The base holds a six-axis robot, which weighs 535 kg and carries 50 kg, on its pedestal and takes in its cables; the datum is the floor face on the turning axis, x forward. The pedestal has eight M20 anchors on a 580 mm circle, at 30° and 60° in each quadrant, and 12 mm dowels at y ±305. On top, 250 mm up, sits the slewing reducer (spigot 316 × 40, flange 378, sixteen M12 and a 10 mm dowel on a 344 mm circle), and a cable sleeve with an 84 mm spigot stands 195 mm up, on the floor of the reducer's grease room. A 200 × 150 connector plate leans 12° forward at x −390, z 92, and a 528 mm cover closes the underside. A stop lever pivots at x −314, z 162, with its 48 mm post 100 mm away, swings 30.5° either side of centre and delivers 100 kN. An 8 mm pin through the tail of the turret, which turns on the reducer, sets that axis to zero in the floor of the lever's pocket, at x −216. The grease room has an M10 × 1 port on the +y side, at z 201. Behind the connector plate, an M6 screw earths the casting, and a cable bracket 110 mm high goes in with the plate. Overturning reaches 7 kN m in normal work; splash to IP54; 300 a year.

A hollow, flared body with a box at the back is a cored sand casting. Grey iron is enough, since the loads are modest for its size: the worst anchor pulls 2 × 7,000/(8 × 0.29) = 6 kN in normal work, and a few times that when the shoulder hits its stop. The foot is 28 mm thick and spot-faced to 27 under the anchors; the walls of flare and box are about 13 mm.

The lever swings in a milled pocket whose rounded ends take the blow. Over 48 mm of post and about 42 mm of depth, 100 kN presses with 50 MPa. A cast pad keeps metal behind the pocket where it cuts into the neck, and a 72 mm boss under the roof carries the pivot's thread.

The reducer's bore is 316.2 mm, a loose fit, because the dowel and sixteen screws hold the case. A cast web closes the grease room and carries the sleeve's seat. The cover seats 11 mm above the floor, so it never bears on the pedestal. Four M16 threads in the foot take lifting eyes.

The part in CadQuery (millimetres):

```python
"""Base."""

import math
import cadquery as cq


def up(z, x=0, y=0):
    return cq.Plane((x, y, z), (1, 0, 0), (0, 0, 1))


def down(z, x=0, y=0):
    return cq.Plane((x, y, z), (1, 0, 0), (0, 0, -1))


def far(y, x=0, z=0):
    return cq.Plane((x, y, z), (1, 0, 0), (0, 1, 0))


def polar(radius, *angles):
    return tuple((radius * math.cos(math.radians(a)), radius * math.sin(math.radians(a))) for a in angles)


def circle(count, radius, start=0):
    return polar(radius, *(start + 360 * k / count for k in range(count)))


PITCH = {5: 0.8, 6: 1, 12: 1.75}

STOCK, DRAFT, LEAD = 3, 1.2, 0.8  # machining stock, pattern draft, lead-in of seats
EDGE = 0.5  # the break of cut edges that a hand meets; where one runs out on a curved cast skin, it is dressed by hand before painting
J1_SPIGOT = 316
BASE_HIGH, FOOT_R, FOOT_FLAT, FOOT_THICK, NECK_R = 250, 344, 333, 28, 198
FLARE = ((305, 30), (264, 42), (233, 68), (215, 106), (205, 160), (202, 218))
FLARE_INSIDE = ((272, 10), (251, 32), (222, 61), (203, 103), (192, 160))
WEB_UNDER, WEB_TOP, SLEEVE_SEAT, SLEEVE_BOSS = 178, 192, 195, 110  # the floor of the J1 grease room
J1_BORE_DEEP, SLEEVE_BORE = 42, 84
J1_SEAT = J1_SPIGOT + 0.2  # it centres no mesh, for the J1 motor rides on the turret: the case drops in, and its dowel and screws hold it
BOX_HALF, BOX_BACK, BOX_SLOPE, BOX_ROOF, BOX_EDGE, BOX_ROOM = 106, -410, 12, ((-430, 172), (-150, 216)), 16, (12, 146)
BOX_BLEND, PANEL_HIGH = 14, 92
PANEL = cq.Plane(
    (BOX_BACK + PANEL_HIGH * math.tan(math.radians(BOX_SLOPE)), 0, PANEL_HIGH),
    (0, -1, 0),
    (-math.cos(math.radians(BOX_SLOPE)), 0, math.sin(math.radians(BOX_SLOPE))),
)
PANEL_WINDOW = (166, 112, 12)
PANEL_THICK = 6
GASKET_THICK = 1.6
LEDGE_R, LEDGE_UNDER, LEDGE_TOP = 236, 11, 26  # inside the foot; the bottom cover shuts the room of the leads, clear of the floor
BOTTOM_R, BOTTOM_THICK, BOTTOM_AT = 264, 2, down(LEDGE_UNDER)
BOTTOM_SEAT = 2 * BOTTOM_R + 8

# Screws and dowels: joint face, points, size, length, and how much of their length lies above that face
BOTTOM_SCREWS = (BOTTOM_AT, circle(24, 252, 7.5), 5, 12, GASKET_THICK + BOTTOM_THICK)
ANCHORS, ANCHOR_D, ANCHOR_SPOT, ANCHOR_SEAT = polar(290, 30, 60, 120, 150, 210, 240, 300, 330), 22, 42, 27  # for M20
FLOOR_DOWELS = (down(0), polar(305, 90, 270), 12, 30, 14)
BASE_EYES, EYE_D, EYE_SPOT = circle(4, 300, 45), 16, 38  # for the eyebolts that lift the robot, which come out once it stands
J1_CASE = (up(BASE_HIGH), circle(16, 172, 11.25), 12, 45, 23)
J1_CASE_DOWEL = (up(BASE_HIGH), polar(172, 90), 10, 24, 10)
PANEL_SCREWS = (
    PANEL,
    tuple((side * x, side * y) for side in (1, -1) for x, y in ((92, -66), (92, -22), (92, 22), (92, 66), (30, 66), (-30, 66))),
    5,
    16,
    PANEL_THICK + GASKET_THICK,
)
EARTH_WASHER = (11, 6.4, 0.7)
EARTH_LUG = (12, 6.4, 0.8)
EARTH_AT = cq.Plane(PANEL.toWorldCoords((62, -42, -60)), PANEL.xDir, PANEL.zDir)
BASE_EARTH, EARTH_BOSS = (EARTH_AT, ((0, 0),), 6, 12, EARTH_WASHER[2] + EARTH_LUG[2]), ((0, 0, 12), (40, 0, 12))  # the casting's own earth, reached through the window
LEVER_LONG = 100
LEVER_HUB = 42
LEVER_R = 24
LEVER_SWING = 61
LEVER_AT = cq.Plane((-314, 0, 162), (*polar(1, LEVER_SWING / 2)[0], 0), (0, 0, 1))
LEVER_POCKET = ((0, 0, LEVER_HUB + 0.6), *((*polar(LEVER_LONG, k * LEVER_SWING / 4)[0], LEVER_R + (2 if k % 4 else 0.6)) for k in range(-4, 1)))
POCKET_BACKING = (44, 120, 8)  # keeps the wall where the pocket cuts into the neck
PIVOT_BOSS = cq.Plane(PANEL.toWorldCoords((0, 57, -66)), PANEL.xDir, PANEL.yDir)  # under the roof, clear of the cable bracket's way in
PIVOT_BOSS_D, PIVOT_THROUGH, PIVOT_D = 72, 30, 16
ZERO_HOLE = 8
ZERO_DEEP = 12
J1_ZERO = (-216, 0)  # through the turret's tail, into the floor of the lever's pocket
BASE_PORT, PORT_DEEP = far(202, 0, 201), 54
PORT_THREAD = (10, 1)
PORT_TAPPED = 11


def outline(workplane, circles):
    """A band laid counter-clockwise round circles (x, y, r)."""
    rounds, normals = [(cq.Vector(x, y), r) for x, y, r in circles], []
    for (a, ra), (b, rb) in zip(rounds, rounds[1:] + rounds[:1]):
        angle = math.atan2((b - a).y, (b - a).x) - math.acos((ra - rb) / (b - a).Length)
        normals.append(cq.Vector(math.cos(angle), math.sin(angle)))
    bends = [(c + normals[k - 1] * r, c + normals[k] * r) for k, (c, r) in enumerate(rounds)]
    path = workplane.moveTo(bends[-1][1].x, bends[-1][1].y)
    for arrive, leave in bends:
        path = path.lineTo(arrive.x, arrive.y)
        if (leave - arrive).Length > 1e-6:
            path = path.tangentArcPoint((leave.x, leave.y), relative=False)
    return path.close()


def rounded(width, height, radius):
    return cq.Sketch().rect(width, height).vertices().fillet(radius)


def revolved(z, points):
    """A solid of revolution about the z axis through (radius, height above z)."""
    return cq.Workplane("XZ", origin=(0, 0, z)).polyline(points).close().revolve(360, (0, 0, 0), (0, 1, 0))


def rods(face, points, d, start, end):
    return cq.Workplane(face).workplane(offset=start).pushPoints(points).circle(d / 2).extrude(end - start)


def spot(face, d, height=12):
    """A machined round face."""
    return rods(face, [(0, 0)], d, 0, height)


def bore(z, d, depth, lead=LEAD):
    return revolved(z, [(0, 1), (d / 2 + lead, 1), (d / 2 + lead, 0), (d / 2, -lead), (d / 2, -depth), (0, -depth)])


def tapped(face, points, size, length, grip):
    thread = math.ceil(length - grip + 2 * PITCH[size])
    drilled = math.ceil(thread + 2 * PITCH[size])
    return rods(face, points, size, -thread, 0.5).union(rods(face, points, size - PITCH[size], -drilled, 0))


def reamed(face, points, size, length, grip):
    """Dowel holes under the joint face."""
    return rods(face, points, size, grip - length, 0.5)


def behind_panel(offset):
    """All that lies outside the panel's face, moved out by offset."""
    return cq.Workplane(PANEL).workplane(offset=offset).rect(800, 800).extrude(200)


def base_skin():
    sections = [
        outline(
            cq.Workplane("YZ", origin=(x, 0, 0)),
            (
                (BOX_HALF + 2, -STOCK, 0),
                (BOX_HALF - 2 - BOX_EDGE, z - BOX_EDGE, BOX_EDGE),
                (BOX_EDGE + 2 - BOX_HALF, z - BOX_EDGE, BOX_EDGE),
                (-BOX_HALF - 2, -STOCK, 0),
            ),
        ).val()
        for x, z in BOX_ROOF
    ]
    box = (
        cq.Workplane(obj=cq.Solid.makeLoft(sections))
        .cut(behind_panel(STOCK))
        .cut(rods(up(0), [(0, 0)], 2 * NECK_R - 20, 0, BASE_HIGH))
    )

    profile = (
        cq.Workplane("XY")
        .polyline([
            FLARE[-1],
            (NECK_R + 0.7, 223),
            (NECK_R, BASE_HIGH + STOCK),
            (J1_SPIGOT / 2 - STOCK, BASE_HIGH + STOCK),
            (J1_SPIGOT / 2 - 5, WEB_TOP),
            (0, WEB_TOP),
            (0, -STOCK),
            (FOOT_R + 1, -STOCK),
            (FOOT_R, FOOT_THICK),
            FLARE[0],
        ])
        .spline(FLARE, tangents=((-1, 0.07), (-0.04, 1)))
        .close()
        .val()
    )
    section = (
        cq.Sketch()
        .face(profile)
        .vertices(cq.selectors.NearestToPointSelector((FOOT_R, FOOT_THICK, 0)))
        .fillet(6)
        .reset()
        .vertices(cq.selectors.NearestToPointSelector((J1_SPIGOT / 2 - 5, WEB_TOP, 0)))
        .fillet(6)
        .reset()
    )
    flats = (
        cq.Workplane("XY", origin=(0, 0, -STOCK))
        .transformed(rotate=(0, 0, 45))
        .rect(2 * FOOT_FLAT, 2 * FOOT_FLAT)
        .extrude(BASE_HIGH + 2 * STOCK, taper=DRAFT)
    )
    skin = (
        cq.Workplane("XZ")
        .placeSketch(section)
        .revolve(360, (0, 0, 0), (0, 1, 0))
        .intersect(flats)
        .union(box)
    )
    # the blend between box and flare
    skin = (
        skin.edges()
        .filter(
            lambda e: e.geomType() == "BSPLINE"
            and e.BoundingBox().xmin > 5 - FOOT_R
            and e.Center().x < 0
            and abs(e.Center().y) < BOX_HALF + 5
        )
        .fillet(BOX_BLEND)
    )
    # a cast boss under the sleeve's machined face
    boss = revolved(SLEEVE_SEAT, [(0, STOCK), (SLEEVE_BOSS / 2, STOCK), (SLEEVE_BOSS / 2 + 0.5, -6), (0, -6)])
    return skin.union(boss)


def base_room():
    box = (
        cq.Workplane("YZ", origin=(-430, 0, sum(BOX_ROOM) / 2))
        .placeSketch(rounded(2 * BOX_HALF - 26, BOX_ROOM[1] - BOX_ROOM[0], 12))
        .extrude(280)
        .cut(behind_panel(-15))
    )
    profile = (
        cq.Workplane("XY")
        .polyline([
            FLARE_INSIDE[-1],
            (FLARE_INSIDE[-1][0] - 2, WEB_UNDER),
            (0, WEB_UNDER),
            (0, -10),
            (FLARE_INSIDE[0][0] + 2, -10),
            FLARE_INSIDE[0],
        ])
        .spline(FLARE_INSIDE)
        .close()
        .val()
    )
    section = (
        cq.Sketch()
        .face(profile)
        .vertices(cq.selectors.NearestToPointSelector((FLARE_INSIDE[-1][0], WEB_UNDER, 0)))
        .fillet(10)
        .reset()
    )
    window = cq.Workplane(PANEL).workplane(offset=-20).placeSketch(rounded(*PANEL_WINDOW)).extrude(30)
    backing = cq.Workplane("XY", origin=(-194, 0, BOX_ROOM[1])).placeSketch(rounded(*POCKET_BACKING)).extrude(40)
    ledge = (
        cq.Workplane("XY", origin=(0, 0, LEDGE_UNDER - STOCK))
        .circle(FLARE_INSIDE[0][0] + 14)
        .circle(LEDGE_R)
        .extrude(LEDGE_TOP - LEDGE_UNDER + STOCK)
    )
    return (
        cq.Workplane("XZ")
        .placeSketch(section)
        .revolve(360, (0, 0, 0), (0, 1, 0))
        .union(box)
        .union(window)
        .cut(outline(cq.Workplane(EARTH_AT), EARTH_BOSS).extrude(-20))
        .cut(backing)
        .cut(rods(PIVOT_BOSS, [(0, 0)], PIVOT_BOSS_D, 0, 30))
        .cut(ledge)
    )


base = base_skin().cut(base_room())

# foot and bottom cover
base = (
    base.cut(spot(down(0), 3 * FOOT_R))
    .cut(reamed(*FLOOR_DOWELS))
    .cut(spot(BOTTOM_AT, BOTTOM_SEAT))
    .cut(tapped(*BOTTOM_SCREWS))
)

# seats of the J1 reducer and the sleeve
base = (
    base.cut(spot(up(BASE_HIGH), 2 * FOOT_R))
    .cut(bore(BASE_HIGH, J1_SEAT, J1_BORE_DEEP))
    .cut(spot(up(SLEEVE_SEAT), SLEEVE_BOSS + 4))
    .cut(bore(SLEEVE_SEAT, SLEEVE_BORE, 20))
    .cut(tapped(*J1_CASE))
    .cut(reamed(*J1_CASE_DOWEL))
)

# eyebolts and anchors
base = (
    base.cut(rods(up(ANCHOR_SEAT), BASE_EYES, EYE_SPOT, 0, 20))
    .cut(rods(up(ANCHOR_SEAT), BASE_EYES, EYE_D, -ANCHOR_SEAT, 0.5))
    .cut(rods(up(ANCHOR_SEAT), ANCHORS, ANCHOR_SPOT, 0, 20))
    .cut(rods(up(0), ANCHORS, ANCHOR_D, 0, ANCHOR_SEAT))
)

# the lever's pocket
base = (
    base.cut(outline(cq.Workplane(LEVER_AT), LEVER_POCKET).extrude(BASE_HIGH))
    .cut(rods(up(LEVER_AT.origin.z), [J1_ZERO], ZERO_HOLE, -ZERO_DEEP, 2))
    .cut(rods(LEVER_AT, [(0, 0)], PIVOT_D, -PIVOT_THROUGH - 4, 0.5))
)

# panel, earth and port
base = (
    base.cut(spot(PANEL, 320))
    .cut(tapped(*PANEL_SCREWS))
    .cut(tapped(*BASE_EARTH))
    .cut(rods(BASE_PORT, [(0, 0)], PORT_THREAD[0] - PORT_THREAD[1], -PORT_DEEP, 0))
    .cut(rods(BASE_PORT, [(0, 0)], PORT_THREAD[0], -PORT_TAPPED, 4))
)

# broken edges: round the foot, at its mouth, and round the neck
base = base.newObject(base.faces("<Z").val().outerWire().Edges()).chamfer(EDGE)
FOOT_MOUTH = FLARE_INSIDE[0][0] + 1
base = base.cut(
    revolved(0, [(FOOT_MOUTH + EDGE + 1, -1), (FOOT_MOUTH - 1, EDGE + 1), (FOOT_MOUTH - 1, -1)])
).cut(
    revolved(BASE_HIGH, [(NECK_R - EDGE - 1, 1), (NECK_R + 1, -EDGE - 1), (NECK_R + 1, 1)])
)

result = base
```
